A gripper's cross tube rests on two of these, each pressed onto the hub by an upper clamp piece. With the hub's top face as z = 0 and the seat's centre as origin:

- The tube is 12 mm h9 stainless steel, lies along x, and has its axis at z = 8.5.
- The hub has a round-ended pocket 12 mm long in y, 6 mm wide and 2.3 mm deep, centred on the origin. The seat must stay in place and square while the screws are out.
- Two M4 screws pass through at y = ±10 into the hub, each pulling with 1,250 N.
- The upper piece's face lies at z = 9. It must not touch the seat, so that the whole force reaches the tube.
- The next seat is centred 13 mm away along x, and the hub's face ends at y = ±20.5.
- 600 a year, indoor use.

The seat carries 2,500 N from the tube into the hub, mostly in compression, so 6061 is strong enough. I mill it from bar; at 600 a year this needs no special tool.

It is 30 mm long and 10 mm wide, which leaves 3 mm to its neighbour. At 8 mm high it stops 1 mm short of the upper piece, so the screws close on the tube alone. The half-round bore is 12.05 mm, to accept stock tube as it comes.

A key 11.95 x 5.95 x 2 mm on the back drops into the hub's pocket with 0.05 mm of play and 0.3 mm under it, so the seat rests on its back and not on the key. The key also thickens the 2.5 mm of metal beneath the tube just where the pocket leaves it unsupported. The screw holes are 4.5 mm, with small lead-ins.

CAD program (build123d, mm):

```python
"""Clamp seat. The lower side, with a key on its back."""

from build123d import *

M4_CLEAR = 4.5
LEAD_IN = 0.4
STRAP_L, STRAP_W = 30, 10
STRAP_SCREW_PITCH = 20
SEAT_H, STRAP_GAP = 8, 1  # the gap leaves the screws' force on the tube
KEY_L, KEY_W, KEY_H = 12, 6, 2  # length and width of the pocket in the hub's face that locates and clocks a seat, and height of the seat's key
KEY_PLAY = 0.05
TUBE_D = 12  # polished stock tube, h9, used as drawn
CLAMP_PLAY = 0.05
CLAMP_BORE = TUBE_D + CLAMP_PLAY  # a stock oversize reamer, since the tube is not machined


def key(length, width, height):
    """A round-ended key along Y from z = 0 down, with a lead-in at its end."""
    with BuildPart() as tenon:
        with BuildSketch():
            SlotOverall(length, width, rotation=90)
        extrude(amount=-height)
        chamfer(tenon.faces().sort_by(Axis.Z)[0].edges(), LEAD_IN)
    return tenon.part


def strap(height):
    """One side of a hub clamp. Its back lies at z = 0."""
    with BuildPart() as half:
        with BuildSketch(Plane.YZ) as section:
            Rectangle(STRAP_L, height, align=(Align.CENTER, Align.MIN))
            with Locations((0, height + STRAP_GAP / 2)):
                Circle(CLAMP_BORE / 2, mode=Mode.SUBTRACT)
            chamfer(section.edges().filter_by(GeomType.CIRCLE).vertices().group_by(Axis.Y)[-1], LEAD_IN)
        extrude(amount=STRAP_W / 2, both=True)
        chamfer(half.faces().sort_by(Axis.Z)[0].edges(), LEAD_IN)
        with Locations((0, 0, height)):
            with GridLocations(0, STRAP_SCREW_PITCH, 1, 2):
                CounterSinkHole(M4_CLEAR / 2, M4_CLEAR / 2 + LEAD_IN, height, 90)
    return half.part


with BuildPart() as seat:
    add(strap(SEAT_H))
    add(key(KEY_L - KEY_PLAY, KEY_W - KEY_PLAY, KEY_H))

result = seat.part
```
